A painted aluminium tube, 65 mm in diameter, is the mast of an indoor robot. Two sheet-metal stays hold it sideways. This ring fills the space between tube and stay.

- The stay is a level plate 4 mm thick with a 72 mm hole, centred on the tube.
- It has two M4 threads, 41.5 mm either side of the centre.
- During assembly, ring and stay slide together down as much as 1.2 m of the painted tube without scratching it.
- Side load: up to 250 N in any direction. The tube's weight rests elsewhere.
- A cover's inner face stands 63 mm behind the tube's axis.

Yearly need: 200.

Sliding over paint calls for a soft, slippery material, so the ring is acetal. It is turned from thick tube stock, which saves boring out a solid bar, and drilled twice. Over half of the blank still becomes chips, most of them from around the spigot.

The bore is 65.3 mm: 0.3 mm of play lets it slide down the tube and still stops the mast from rattling far. A 71.7 mm spigot drops into the plate's hole and stands 5 mm out below it. On top lies a flange 96 mm wide and 4 mm thick, with two 4.5 mm holes for the M4 screws. It stays 15 mm clear of the cover.

Between its broken edges the bore bears on 12 mm of tube. At 250 N that is 250/(65 × 12) = 0.3 MPa, which dents neither acetal nor paint. The bore's edges are broken by 0.5 mm, so it starts easily over the tube's end.

CAD program (CadQuery, mm):

```python
"""Mast bush."""

import cadquery as cq

CLEAR = {3: 3.4, 4: 4.5, 5: 5.5, 6: 6.6, 8: 9}  # ISO 273
STAY_T = 4
TUBE_D = 65

STAY_BORE = 72
BUSH_SCREWS = [(83 / 2, 0), (-83 / 2, 0)]


def make_mast_bush():
    return (
        cq.Workplane("XY", origin=(0, 0, -5))
        .circle(STAY_BORE / 2 - 0.15)
        .extrude(STAY_T + 5)
        .faces(">Z")
        .workplane()
        .circle(48)
        .extrude(4)
        .faces(">Z")
        .workplane()
        .hole(TUBE_D + 0.3)
        .faces("<Z or >Z")
        .edges()
        .chamfer(0.5)
        .faces(">Z")
        .workplane(origin=(0, 0, 0))
        .pushPoints(BUSH_SCREWS)
        .hole(CLEAR[4])
    )


result = make_mast_bush()
```
